- Closes a DN40CF port of an ultra-high-vacuum chamber and carries the closed tube of a hand-worked transfer arm. Datum: sealing face and axis.
- Port to ISO 3669: 70 mm across, 12.7 thick, six M6 bolts on 58.7, copper gasket 48.15 x 37 x 2, sealing edge 41.9 across and 0.65 below the face. Helium must be able to reach the gasket's rim.
- Tube: 316L, 11 outside, 0.5 wall, leaving on the air side; its front end lies 5.8 behind the face. The joint must be vacuum-tight.
- Plastic guide bearing, 19.9 across and 4 thick, put in from the vacuum side; front face 1.3 behind the sealing face.
- Retaining plate seated 1.2 behind the face, with two vented M3 screws 12.5 either side of the axis, ending 6.6 behind the face.
- Side push of 25 N on the arm, 227 behind the face.
- 200 °C bake; leak below 1e-10 mbar l/s.
- 300 a year.

The sealing edge, bearing and tube must share one axis, so I turn the flange from 316L bar with edge, recess, pocket and bore in one chucking. Holes and grooves are milled afterwards.

The edge's 20° flank ends in a flat root 0.8 mm wide, which gives the boring tool room. The pocket is 20 mm across and ends 5.3 mm behind the face, leaving the bearing 0.1 mm of play both ways.

A 0.5 mm tube can't be welded evenly to a thick flange. A groove 1.6 mm wide therefore leaves a lip 0.78 mm thick and 1 mm high round the 11.04 mm bore. Lip and tube end flush and melt together from the vacuum side.

The M3 holes are blind: drilled to 9.2 mm, they leave 3.5 mm of wall. A radial groove 1.1 mm deep leads helium from the rim to the gasket, between two bolt holes.

The side push puts 25 x 0.221 = 5.5 Nm on the weld, so its penetration needs testing.

The part in FreeCAD (millimetres):

```python
"""Flange."""

import FreeCAD as App
import Part
from FreeCAD import Vector
from math import radians, tan

M3 = 3
PITCH = {M3: 0.5}
IN = 25.4
EDGE = 0.3
FLANGE_D, FLANGE_T, FLANGE_EDGE = 70, 12.7, 0.5
BOLTS, BOLT_CIRCLE, BOLT_HOLE = 6, 58.7, 6.7
RECESS_D, FLOOR = 48.3, 1.2
KNIFE_D, KNIFE_TIP, KNIFE_FLANK, KNIFE_BACK = 41.9, 0.65, 20, 20
ROOT_D = 46.7  # the flank ends in a flat root, clear of the gasket
KNIFE_ROOT = KNIFE_TIP + (ROOT_D - KNIFE_D) / 2 * tan(radians(KNIFE_FLANK))
FLOOR_D = KNIFE_D - 2 * (FLOOR - KNIFE_TIP) * tan(radians(KNIFE_BACK))
LEAK_D, LEAK_DEPTH = 3 / 16 * IN, 1.1  # round-bottomed groove for leak testing
LIP_WALL, LIP_DROP, MOAT_W, MOAT_DEPTH = 0.8, 0.5, 1.6, 1.5  # weld lip and its relief
BEARING_D = 20
BEARING_T = 4
BEARING_FLOAT = 0.1
POCKET_FLOOR = FLOOR + BEARING_FLOAT + BEARING_T
EAR_SPAN = 25
BUTTON_TAP = 6.4
BUTTON_DRILL = 8
TUBE_D = 11
WELD_PLAY = 0.04
TUBE_START = POCKET_FLOOR + LIP_DROP
AXIS = Vector(0, 0, 1)
BOLT_PLACES = [App.Rotation(AXIS, (180 + 360 * i) / BOLTS).multVec(Vector(BOLT_CIRCLE / 2, 0, 0))
               for i in range(BOLTS)]
EAR_PLACES = [Vector(0, EAR_SPAN / 2, 0), Vector(0, -EAR_SPAN / 2, 0)]

lip_r = TUBE_D / 2 + LIP_WALL
flange = Part.makeCylinder(FLANGE_D / 2, FLANGE_T)
flange = flange.makeChamfer(FLANGE_EDGE, [e for e in flange.Edges if isinstance(e.Curve, Part.Circle)])

# gasket recess with the knife edge
profile = [(0, 0), (RECESS_D / 2, 0), (RECESS_D / 2, KNIFE_ROOT), (ROOT_D / 2, KNIFE_ROOT),
           (KNIFE_D / 2, KNIFE_TIP), (FLOOR_D / 2, FLOOR), (0, FLOOR), (0, 0)]
recess = Part.Face(Part.makePolygon([Vector(x, 0, z) for x, z in profile]))
flange = flange.cut(recess.revolve(Vector(0, 0, 0), AXIS, 360))

flange = flange.cut(Part.makeCylinder(BEARING_D / 2, POCKET_FLOOR))
flange = flange.cut(Part.makeCylinder(lip_r, TUBE_START))
moat = Part.makeCylinder(lip_r + MOAT_W, MOAT_DEPTH, Vector(0, 0, POCKET_FLOOR))
moat = moat.cut(Part.makeCylinder(lip_r, MOAT_DEPTH, Vector(0, 0, POCKET_FLOOR)))
flange = flange.cut(moat)
flange = flange.cut(Part.makeCylinder((TUBE_D + WELD_PLAY) / 2, FLANGE_T))

for place in BOLT_PLACES:
    flange = flange.cut(Part.makeCylinder(BOLT_HOLE / 2, FLANGE_T, place))
for place in EAR_PLACES:
    flange = flange.cut(Part.makeCylinder(M3 / 2, FLOOR + BUTTON_TAP, place))
    flange = flange.cut(Part.makeCylinder((M3 - PITCH[M3]) / 2, FLOOR + BUTTON_DRILL, place))

leak = Part.makeCylinder(LEAK_D / 2, (FLANGE_D - RECESS_D) / 2 + 2 * EDGE,
                         Vector(RECESS_D / 2 - EDGE, 0, LEAK_DEPTH - LEAK_D / 2), Vector(1, 0, 0))
flange = flange.cut(leak)

result = flange.removeSplitter()
Part.show(result)
```
